On one side of a robot's wrist, a motor's back and a moving cable lie open. They need a removable cover. Datum: tilt axis and the cheek's face; x forward, z up, height outward, in mm.

- Cheek outline, corners: (−472, ±38), (−364, ±113), (−130, ±117), (119, ±111), the front well rounded. A gasket 0.8 thick lies on it.
- M6 threads at (−459, 0), (−346, ±102), (−222, ±90) and (20, ±90).
- An 11 mm cable lies coiled round the tilt axis, from x = −110 to 60, within z = ±67 and up to 43 high. It opens and closes as the wrist tilts ±120°, and must not catch on anything.
- Elsewhere, the cable is clipped to the cheek, out to x = 75 and z = ±74. Its clips stand 15 high, one of them at the front, from x = 62 to 94 within z = ±8. Another sits on a post at x = −50, 35 high in all, and reaches from z = −44 to −76.
- Weld spatter, splashes and knocks from workpieces.
- Low mass. 1,500 a year.

The cable decides the inside. It needs 43 mm of height round the tilt axis but only 15 mm toward the rear, so the cover is 54 mm high in front and slopes down to 27 mm behind. With a 6 mm wall, and the 0.8 mm gasket below, nearly 6 mm remains over the coil.

Two screws stand close beside the coil. Their posts would catch the moving cable, so a smooth inner wall runs past them and curves round the front. It starts nearly 6 mm above the cheek, clear of its face, and a notch lets it pass over the clip at the front.

Aluminium A356 takes knocks and spatter at low weight. Sand casting forms the domed shell, posts and inner wall together; only the rim and screw seats are milled.

At the rear end the shell slopes gently. If the hollow started 9.6 mm inside the edge there, as it does along the sides, the wall would thin to about 2.5 mm, too little for sand casting and for knocks. It starts 22 mm inside, which leaves about 5 mm.

The inner wall stands free of the shell. Metal filling the space between them would be up to 28 mm thick, invite shrinkage holes and add over 0.1 kg. The wall's faces are up to about 36 mm high and would tear the sand if they stood straight, so they have 1.5° of draft: the wall is 6 mm thick at its free edge and nearly 8 mm at the roof. Its rear ends lie over 20 mm outside the coil, and the 9 mm gap behind them is too narrow for the cable.

Seven M6 screws squeeze the gasket. Four go down through the posts and three through ears toward the rear. Their heads seat just 8 mm above the joint, so short screws suffice, and those in the posts lie protected in deep wells.

The model, in CadQuery:

```python
"""Wrist cable cover. Height runs along y: the cover's joint face is drawn at y = 124, on the cheek's face, without the gasket between them."""

import math
import cadquery as cq

CLEARANCE = {4: 4.5, 5: 5.5, 6: 6.6, 8: 9, 10: 11, 12: 13.5, 16: 17.5}
CAP_HEAD = {4: (7, 3), 5: (8.5, 4), 6: (10, 5), 8: (13, 6), 10: (16, 8), 12: (18, 10), 16: (24, 14)}  # ISO 4762: head, key
STOCK = 4  # on every machined face of a casting
EDGE_BREAK = 0.5


def grid(us, vs):
    return [(u, v) for u in us for v in vs]


def both_sides(half):
    """An outline that is symmetric about u, from its upper half, listed with u rising."""
    return [(u, -v, r) for u, v, r in half] + half[::-1]


def inset(outline, by):
    """A convex, anticlockwise outline, moved inward."""
    moved = []
    for before, corner, after in zip(outline[-1:] + outline, outline, outline[1:] + outline[:1]):
        here = cq.Vector(corner[:2])
        a, b = (here - cq.Vector(before[:2])).normalized(), (cq.Vector(after[:2]) - here).normalized()
        point = here + cq.Vector(-a.y - b.y, a.x + b.x) * (by / (1 + a.dot(b)))
        moved.append((point.x, point.y, max(corner[2] - by, 4)))
    return moved


CABLE_CHEEK_Y = 124
CABLE_COVER_CONTOURS = [  # y, outline
    (CABLE_CHEEK_Y, both_sides([(-472, 38, 12), (-364, 113, 40), (-130, 117, 200), (119, 111, 106)])),
    (153, both_sides([(-385, 26, 12), (-338, 70, 30), (-130, 101, 200), (103, 95, 90)])),
    (182, both_sides([(-310, 16, 12), (-282, 32, 20), (-130, 60, 200), (54, 58, 54)]))]
CABLE_COVER_HOLLOW = both_sides([(-450, 36, 4), (-361, 103.4, 30), (-130, 107.4, 190), (109.4, 101.6, 96)])  # at its foot; further in at the rear, where the shell slopes gently
CABLE_COVER_CROWN, COVER_WALL = [(-480, 151), (-254, 151), (-130, 178), (130, 178)], 6  # x, y
CABLE_COVER_POSTS, CABLE_COVER_EARS = grid((-222, 20), (-90, 90)), [(-459, 0), *grid([-346], (-102, 102))]
COIL_ROOM, COIL_RIB = both_sides([(-156, 105, 0), (76, 65, 75)]), both_sides([(-66, 96.9, 4), (83.3, 71.1, 82.3)])  # a smooth wall leads the lead's coil past the posts
COIL_RIB_DRAFT = [(129, 1.3, 0), (179, 0, 1.3)]  # y, room and rib wider by: 1.5 degrees on each face, from 6 thick at the free edge
COIL_RIB_NOTCH = [(110, -15), (143, -14, 4), (143, 14, 4), (110, 15)]  # y, z
CABLE_COVER_SCREWS = CABLE_COVER_POSTS + CABLE_COVER_EARS  # x, z
SCREW_SIZE, SCREW_GRIP = 6, 8


def rounded_corners(outline):
    """Each corner as the start, middle and end of its arc."""
    for before, corner, after in zip(outline[-1:] + outline, outline, outline[1:] + outline[:1]):
        here, radius = cq.Vector(corner[:2]), corner[2] if len(corner) > 2 else 0
        if not radius:
            yield here, None, here
            continue
        a, b = (cq.Vector(before[:2]) - here).normalized(), (cq.Vector(after[:2]) - here).normalized()
        half = math.acos(a.dot(b)) / 2
        middle = here + (a + b).normalized() * (radius / math.sin(half) - radius)
        yield here + a * (radius / math.tan(half)), middle, here + b * (radius / math.tan(half))


def sketch(workplane, outline):
    """The closed outline, its corners rounded, drawn on a workplane."""
    for i, (start, middle, end) in enumerate(rounded_corners(outline)):
        workplane = workplane.lineTo(start.x, start.y) if i else workplane.moveTo(start.x, start.y)
        if middle is not None:
            workplane = workplane.threePointArc((middle.x, middle.y), (end.x, end.y))
    return workplane.close()


def level(y):
    """The workplane at a height: x and z are its axes, and it extrudes downward."""
    return cq.Workplane("XZ", origin=(0, y, 0))


def turned(profile, centre, out=(-1, 0, 0)):
    """A profile of (radius, y) revolved about the upright axis through centre."""
    normal = cq.Vector(out).cross(cq.Vector(0, 1, 0))
    plane = cq.Plane(origin=(centre[0], 0, centre[1]), xDir=out, normal=normal)
    return sketch(cq.Workplane(plane), profile).revolve(360, (0, 0, 0), (0, 1, 0))


def lofted(sections, ruled=False):
    """A body through (y, outline) sections."""
    wires = [sketch(level(y), outline).val() for y, outline in sections]
    return cq.Workplane(obj=cq.Solid.makeLoft(wires, ruled))


def cable_cover_body(wall):
    (rim_y, rim), *upper = CABLE_COVER_CONTOURS
    foot = CABLE_COVER_HOLLOW if wall else rim
    crown = [(x, y - wall) for x, y in CABLE_COVER_CROWN] + [(130, 200), (-480, 200)]
    return (
        lofted([(rim_y + 3, foot), *[(y - wall / 2, inset(outline, wall)) for y, outline in upper]])
        .union(lofted([(rim_y - STOCK - wall, inset(foot, -0.4)), (rim_y + 3, foot)], ruled=True))
        .cut(cq.Workplane("XY", origin=(0, 0, -150)).polyline(crown).close().extrude(300))
    )


def coil_rib():
    return (
        lofted([(y, inset(COIL_RIB, -wider)) for y, _, wider in COIL_RIB_DRAFT], ruled=True)
        .cut(lofted([(y, inset(COIL_ROOM, -wider)) for y, wider, _ in COIL_RIB_DRAFT], ruled=True))
        .cut(sketch(cq.Workplane("YZ"), COIL_RIB_NOTCH).extrude(100))
    )


def cable_cover_casting():
    hollow = cable_cover_body(COVER_WALL)
    for post in CABLE_COVER_POSTS:
        hollow = hollow.cut(turned([(0, CABLE_CHEEK_Y - 12), (12, CABLE_CHEEK_Y - 12), (15, 190), (0, 190)], post, out=(0, 0, -1)))
    hollow = hollow.cut(coil_rib())
    casting = cable_cover_body(0).cut(hollow)

    # drafted round bosses for the ears' screws
    top, foot = CABLE_CHEEK_Y + SCREW_GRIP + STOCK, CABLE_CHEEK_Y - STOCK
    height = SCREW_GRIP + STOCK
    for ear in CABLE_COVER_EARS:
        casting = casting.union(turned([(0, top), (10, top, 1.5), (10 + height * 0.05, foot), (0, foot)], ear))
    return casting


def edge_break(outline):
    """What the chamfer takes off along the outline of the joint face."""
    c = EDGE_BREAK
    high, low = CABLE_CHEEK_Y - c, CABLE_CHEEK_Y + 2 * c
    ring = sketch(level(low), inset(outline, -2 * c)).extrude(low - high)
    return ring.cut(lofted([(low, inset(outline, -c)), (high, inset(outline, 2 * c))], ruled=True))


def machine(part):
    """Faces first, then spot faces, holes and edges."""
    rim = CABLE_COVER_CONTOURS[0][1]
    head_y = CABLE_CHEEK_Y + SCREW_GRIP
    part = part.cut(sketch(level(CABLE_CHEEK_Y), inset(rim, -22)).extrude(STOCK + 0.5))

    r = (CAP_HEAD[SCREW_SIZE][0] + 2) / 2
    for point in CABLE_COVER_SCREWS:
        part = part.cut(turned([(0, head_y + 36), (r, head_y + 36), (r, head_y), (0, head_y)], point))

    r = CLEARANCE[SCREW_SIZE] / 2
    for point in CABLE_COVER_SCREWS:
        part = part.cut(turned([(0, CABLE_CHEEK_Y), (r, CABLE_CHEEK_Y), (r, head_y + 0.5), (0, head_y + 0.5)], point))

    return part.cut(edge_break(inset(rim, -0.2)))


result = machine(cable_cover_casting())
```
